A two-wheeled robot rocks on its axle and rests lightly, with less than 2 N, on one end of its flat aluminium underside. Something must keep that metal off the painted maze floor, where panel joints step by 0.5 mm. The underside is 1.2 mm above the ground, and no more than 0.2 mm of that may be used. Counted from the axle, the flat runs from a curved nose edge 61 mm ahead to the start of an upward bend 50.3 mm behind; between the wheels it is 67.2 mm wide, and two stud heads sit 27.5 mm ahead, 24.5 mm to each side. Yearly need: 300.

The contact moves from nose to tail as the robot rocks, so both ends need cover. Two short pads would do that, but each would have a cross edge in the middle of the underside for a floor joint to catch and peel. One strip from end to end has none there.

It is self-adhesive PET film, 0.1 mm thick, half of the height allowed. A steel-rule die cuts it in one stroke.

The strip is 110.3 mm long: it starts 1 mm behind the nose edge and stops where the rear bend begins, so it lies flat throughout. At 24 mm wide it passes between the stud heads, whose centres are 49 mm apart. The corners have a 4 mm radius, because square corners of a thin film lift first.

CAD program (CadQuery, mm):

```python
"""Glide pad, drawn about its own middle: its length runs along x, and z = 0 is the face toward the floor.

On the robot its middle lies 4.85 mm ahead of the axle; the constants in Y count rearward from the axle.
"""

import cadquery as cq

SHEET_T = 1.2
BEND_R = 1.2
BEND_OUT = BEND_R + SHEET_T
SKID_NOSE_Y = -61
WALL_Y = 52.7
GLIDE_W, GLIDE_R, GLIDE_T, GLIDE_Y = 24, 4, 0.1, (SKID_NOSE_Y + 1, WALL_Y - BEND_OUT)
GLIDE_L = GLIDE_Y[1] - GLIDE_Y[0]

# self-adhesive film in one length from nose to tail, so that it has no cross edge in the middle for a floor joint to catch
pad = (
    cq.Workplane("XY")
    .rect(GLIDE_L, GLIDE_W)
    .extrude(GLIDE_T)
    .edges("|Z")
    .fillet(GLIDE_R)
)

result = pad
```
